A vacuum lifting frame has a square centre box with a long arm on each of two sides. A gusset above each arm pulls on the box's thin wall, and this piece has to keep that wall from bulging. The datum is the middle of the box's outer face.

- Box: 160 mm square, 6 mm wall, 12 mm corner radius, so the face is flat for 136 mm.
- Gusset: upright, 8 mm thick, on the face's centre line. Its top edge is level, reaches 30 mm out from the face, and lies 12 mm below the box's rim.
- Pull: 15 kN, level and straight away from the box.
- Everything is welded together and painted.
- Nothing may stand above the box's rim.
- Needed: 240 a year.

A 15 kN pull in the middle of a 6 mm wall should go to the box's corners, where the side walls can take it. So I lay a flat bar along the face, on top of the gusset, to work as a beam between the corners.

It is 136 mm long, the whole flat of the face, and 12 mm thick, which brings it level with the rim. In the middle it is 30 mm deep, so the gusset's whole top edge can be welded to it. From 30 mm either side of centre it tapers to 15 at the ends, where there is little bending.

Taken alone and resting on its ends, it carries 15 kN × 136 / 4 = 510 Nm on 1,800 mm³, or 283 MPa. S235 would yield; S355 holds, and the wall it is welded to helps. The outline is laser-cut, with no further work.

CAD program (CadQuery, mm):

```python
"""Brow bar. The origin is on the box's outer face, on its centre line, but at the height of the gusset's top edge, 12 below the rim; Y points away from the box and Z up."""

import cadquery as cq

SEAT_L = 136
SEAT_T = 12
BROW_W = 30  # a bar over each gusset takes its 15 kN pull to the corners of the box
SPINE = 60


def both_sides(points):
    return [*points, *[(-x, y) for x, y in reversed(points)]]


bar = (
    cq.Workplane("XY")
    .polyline(both_sides([(SEAT_L / 2, 0), (SEAT_L / 2, BROW_W / 2), (SPINE / 2, BROW_W)]))
    .close()
    .extrude(SEAT_T)
)

result = bar
```
